An anti-roll bar of 5 mm spring wire links the two sprung wheels of an indoor robot. Its straight back lies across the chassis and needs two supports; design the support.

- It stands on a steel plate with two M5 threads, 16 mm apart in line with the bar.
- The bar's axis is 28 mm above the plate. As the wheels move, it shifts level between 12 and 17 mm in front of the screws, and it also turns.
- The bar is straight for only 15.5 mm outward from the middle of the screws.
- Room above the plate is 44 mm, screw heads included. A castor wheel passes 12 mm behind the screws.
- The bar pushes up or down with 190 N at worst.
- No grease. 3,000 a year.

The bar must be held in height yet be free to slide and turn, so the support is a block with a level slot, open at the front. Acetal lets steel wire slide dry.

The slot is 5.2 mm high for the 5 mm bar and 16 mm deep, which keeps the bar inside over its whole shift. Its mouth is chamfered by 0.5 mm. The block is 30 mm long, just within the bar's straight part, and 41 mm high, which leaves room for low screw heads. It is 28 mm deep, with the screws 6 mm from its back, in solid material behind the slot.

The lip over the slot is 10.4 mm thick. With 190 N acting 11 mm from its root, it sees 190 x 11 / 541 = 4 MPa. Outline and slot are milled in one set-up, and the two 5.5 mm screw holes are drilled in a jig.

CAD program (CadQuery, mm):

```python
"""Bar fork. It lies on its back here: y is the height over the bottom plate."""

import cadquery as cq

PLATE_TOP = 34
BAR_D = 5
BAR_Z = 62
BAR_PLAY = 0.2
BAR_FORK = (30, 41, 28)
BAR_FORK_ROUND = 2
BAR_SLOT_DEEP = 16
BAR_FORK_SCREWS = (8, 6)
SIDES = (1, -1)
CLEAR = {3: 3.4, 4: 4.5, 5: 5.5, 6: 6.6}  # clearance holes
EDGE_BREAK = 0.5


length, height, deep = BAR_FORK
slot = cq.Workplane("XY", origin=(0, BAR_Z - PLATE_TOP, deep - BAR_SLOT_DEEP)).box(
    length, BAR_D + BAR_PLAY, BAR_SLOT_DEEP, centered=(True, True, False)
)
screws = (
    cq.Workplane("XZ")
    .pushPoints([(s * BAR_FORK_SCREWS[0], BAR_FORK_SCREWS[1]) for s in SIDES])
    .circle(CLEAR[5] / 2)
    .extrude(-height)
)
fork = (
    cq.Workplane("XY")
    .box(length, height, deep, centered=(True, False, False))
    .edges("|Z")
    .fillet(BAR_FORK_ROUND)
    .cut(slot)
)
fork = fork.edges("|X").edges(">Z").sort(lambda e: e.Center().y)[1:3].chamfer(EDGE_BREAK)
fork = fork.cut(screws)

result = fork
```
